- Turns six seedling cups about an upright shaft at 5 rpm, clockwise seen from above, one cup every 60 degrees.
- Datum: the shaft's axis.
- Drive hub below: a 45 mm boss passes through, with six M6 threads on a 31 mm radius. The cups' timing must adjust over 12 degrees, one tooth of the drive.
- Cups: necks 80.6 mm across, rims 92 mm across, centres on a 97 mm radius.
- Each cup has hinge lugs on its leading side, 24 mm wide and reaching 50.5 mm from its axis; they drop through from above.
- Each cup has two M4 screws, 53 mm from its axis, 30 degrees off the radial line and opposite each other, the outer one toward the leading side.
- The drive slips at 6 N m.
- An upright wall stands 160 mm in front of the axis, and the rim turns past it.
- Rain, wet soil, hands near the rim.
- 150 a year.

Six large holes leave little metal, so the sheet's thickness and the webs decide this part. With 81.2 mm holes on a 97 mm radius, neighbouring cups leave a web of 15.8 mm, which narrows to about 8 mm at the notches for the lugs. A 314 mm outside diameter leaves 19.4 mm at the rim, and clears the wall by 3 mm. In 3 mm S235 that carries six light cups and 6 N m.

Everything is a flat profile, so the disc is laser cut in one go and powder coated. Hands come near the rim, and a laser-cut edge is sharp, so the rim is rounded to 0.5 mm on both faces before coating, which also keeps the powder from thinning there. All other edges are only deburred: the same round would open the cups' 4.5 mm screw holes to 5.5 mm at the face, and leave the M4 nuts under them little seat.

Each cup hole has a notch on the leading side, 26 mm wide and reaching 52 mm from the cup's axis, 11.4 mm past the hole's edge. It passes the hinge lugs, so a cup goes in only one way round. Once seated, the lugs hang well below the disc and only the screws hold the cup's angle. They would also fit half a turn round, so the cup must not be turned after it has dropped in. Two 4.5 mm holes take its screws.

The centre hole is 45.3 mm and locates on the hub's boss. Round it, six slots with end centres 6.5 mm apart give the 12 degrees of timing.

The part in CadQuery (millimetres):

```python
"""Carousel disc."""

from math import cos, radians, sin
import cadquery as cq

CLEAR = {3: 3.4, 4: 4.5, 5: 5.5, 6: 6.6, 8: 9, 10: 11}


def polar(r, angle):
    return r * cos(radians(angle)), r * sin(radians(angle))


LIMITER_D = 45
LIMITER_CIRCLE, TIMING_SLOT = 31, 6.5  # the disc's slots span one tooth of the chain
LIMITER_SCREWS = 6
DISC_T = 3
DISC_D = 314
RIM_ROUND = 0.5  # hands come near the rim; all other edges are deburred before coating
CUPS, CUP_CIRCLE, CUP_HOLE = 6, 97, 81.2
CUP_EARS = [polar(53, -30), polar(53, 150)]
FLAP_HINGE = (-46, -62)
LUG_OUT = 12

# passes the hinge lugs, so that a cup enters only one way round
lug_opening = (
    cq.Workplane("XY")
    .center(0, FLAP_HINGE[0] + 4)
    .rect(2 * LUG_OUT + 2, 20)
    .extrude(-DISC_T)
    .edges("|Z")
    .fillet(2)
)
cup_opening = (
    cq.Workplane("XY")
    .circle(CUP_HOLE / 2)
    .extrude(-DISC_T)
    .union(lug_opening)
    .union(cq.Workplane("XY").pushPoints(CUP_EARS).circle(CLEAR[4] / 2).extrude(-DISC_T))
)
cup_openings = (
    cq.Workplane("XY")
    .polarArray(CUP_CIRCLE, 30, 360, CUPS)
    .eachpoint(lambda loc: cup_opening.val().moved(loc))
)

disc = (
    cq.Workplane("XY")
    .circle(DISC_D / 2)
    .extrude(-DISC_T)
    .edges("%CIRCLE")
    .fillet(RIM_ROUND)
)
bore = cq.Workplane("XY").circle((LIMITER_D + 0.3) / 2).extrude(-DISC_T)
timing_slots = (
    cq.Workplane("XY")
    .polarArray(LIMITER_CIRCLE, 0, 360, LIMITER_SCREWS)
    .slot2D(TIMING_SLOT + CLEAR[6], CLEAR[6], 90)
    .extrude(-DISC_T)
)

result = disc.cut(bore).cut(timing_slots).cut(cup_openings)
```
